The latch of a clear plastic centrifuge lid sits in a bush that is clamped through the lid's floor. This part does the clamping from below, once, in the factory.

- Bush: external thread M14 x 0.75, usable from 0.5 to 4.5 mm under the lid.
- It bears on a PTFE washer of Ø20, 0.5 mm thick, against a flat floor of about Ø30.
- The lid crazes if squeezed hard or unevenly: light tightening, square face.
- Carries up to 80 N when someone pulls the latch upward while the lid is held down.
- Spins at 15,000 rpm about its own axis, so it must be balanced by its shape.
- It must offer a grip for a tool, as there is no room for fingers.
- Washed and autoclaved.
- 1,000 a year.

A plain ring keeps the balance and spreads the load. It is Ø20, as wide as the washer, and 3 mm high, which gives four turns of the fine thread and stays within the 4 mm available. For 80 N that is ample.

Stainless 303 turns well and stands the washing. Bore, thread and bearing face are cut in one chucking, so the face is square to the thread and presses evenly on the plastic.

A hexagon would work, but adds corners and milling. Instead, two Ø1.5 holes, opposite each other on a Ø17 circle, take a pin spanner. Being a symmetrical pair, they leave the ring balanced. They have 0.75 mm of wall to the thread and to the outside, enough for light tightening. Epoxy keeps the nut from working loose, so it needn't be tight.

CAD program (CadQuery, mm):

```python
"""Bush nut."""

import cadquery as cq

BUSH_THREAD = 14
NUT_D = 20
NUT_H = 3
KEY_HOLE = 1.5
KEY_CIRCLE = 17
KEY_PLACES = [(side * KEY_CIRCLE / 2, 0) for side in (1, -1)]

result = (
    cq.Workplane("XY")
    .circle(NUT_D / 2)
    .circle(BUSH_THREAD / 2)
    .pushPoints(KEY_PLACES)
    .circle(KEY_HOLE / 2)
    .extrude(NUT_H)
)
```
